The base closes a plastic controller case from below, carries two circuit boards and rests on a cabinet's panel. Heights count from the panel, lengths from the middle.

Inside, the case is 36.6 mm wide over a length of 150.6 mm and 33.6 mm wide over 155.6 mm, with 2.2 mm walls. Each long wall has a window in its middle, 16 mm wide, from 2.1 to 4.5 mm high. Each end has an opening 15 mm wide and 2.4 mm high, and over it a foot with a 4.5 mm slot for an M4 panel screw, open at 80 mm and ending at 74.7 mm.

The boards are 1.6 mm thick and stand upright along the case, their inner faces 25 mm apart and their lower edges 6 mm high. Plugs are pushed in from above. The controller weighs 0.45 kg. It must go together without tools and resist fire. 2,000 a year.

Catches, ribs and slots in one piece call for moulding, and fire resistance for ABS of grade V0. The plate is 2.4 mm thick and has 0.2 mm of play in the case. A tongue at each end fills the case's opening and has the same slot as the foot above it, so each M4 screw clamps both to the panel and the catches are relieved.

Two barbs, 14 mm long, reach 1.5 mm into the windows; sloping tops lead the case over them. Their undersides lie level with the plate's upper face. The mould parts there, so it needs no slides. A rim 5.6 mm high backs each barb.

Three cross ribs, 9 mm high, hold the boards in slots 1.9 mm wide that flare at the top. The slots' floors are 6 mm above the panel and take the push of the plugs. The ribs stand 55 mm apart, so each board rests on three places.

The model, in CadQuery:

```python
"""Controller base."""

import cadquery as cq

CASE_L = 160
CASE_W = 38
CASE_WALL = 2.2
PANEL_L = 155
PANEL_W = 41
CHANNEL_DEPTH = 7
CATCH_L = 16
BASE_T, BASE_PLAY, BARB, RIM = 2.4, 0.2, 1.7, (120, 1.8, 5.6)
TONGUE_W = 14.6
FOOT_SLOT = 4.5
RIB_X, RIB, CARD_PLAY = (-55, 0, 55), (1.4, 9), 0.15  # the boards stand in slots of the base's ribs
BOARD_H = 94
BOARD_T = 1.6
BOARD_TOP = 100
BOARD_GAP = 25


def pair(x, y):
    return [(x, y), (-x, y)]


def foot_slots():
    return (
        cq.Workplane("XY")
        .pushPoints(pair(CASE_L / 2, 0))
        .slot2D(CHANNEL_DEPTH - 1 + FOOT_SLOT, FOOT_SLOT)
        .extrude(BASE_T)
    )


def base_plate():
    inset = 2 * (CASE_WALL + BASE_PLAY)
    rounded = cq.Workplane("XY").rect(CASE_L - inset, CASE_W - inset).extrude(BASE_T).edges("|Z").fillet(1)
    tongues = cq.Workplane("XY").rect(CASE_L, TONGUE_W).extrude(BASE_T)
    return (
        cq.Workplane("XY")
        .rect(PANEL_L - inset, PANEL_W - inset)
        .extrude(BASE_T)
        .union(rounded)
        .union(tongues)
        .cut(foot_slots())
    )


edge = PANEL_W / 2 - CASE_WALL - BASE_PLAY
slot, floor = BOARD_T / 2 + CARD_PLAY, BOARD_TOP - BOARD_H
top = cq.Workplane("XY", origin=(0, 0, BASE_T))

base = base_plate()
for side in (1, -1):
    rim = top.center(0, side * (edge - RIM[1] / 2)).rect(*RIM[:2]).extrude(RIM[2] - BASE_T, taper=1.5)
    base = base.union(rim)

# barbs, with a lead-in for the case
for side in (1, -1):
    corners = [(edge - 0.5, BASE_T), (edge + BARB, BASE_T), (edge + BARB, BASE_T + 0.3), (edge - 0.5, BASE_T + 2.8)]
    barb = (
        cq.Workplane("YZ")
        .polyline([(side * y, z) for y, z in corners])
        .close()
        .extrude(CATCH_L / 2 - 1, both=True)
    )
    base = base.union(barb)

for x in RIB_X:
    rib = top.center(x, 0).rect(RIB[0], 2 * edge - RIM[1]).extrude(RIB[1] - BASE_T, taper=1)
    base = base.union(rib)

# slots for the boards, with a lead-in
board_slot = (
    cq.Workplane("YZ")
    .polyline([
        (-slot, floor),
        (slot, floor),
        (slot + 0.03, floor + 1.5),
        (slot + 1, RIB[1]),
        (-slot - 1, RIB[1]),
        (-slot - 0.03, floor + 1.5),
    ])
    .close()
    .extrude(CASE_L / 2, both=True)
)
for y, z in pair((BOARD_GAP + BOARD_T) / 2, 0):
    base = base.cut(board_slot.translate((0, y, z)))

result = base
```
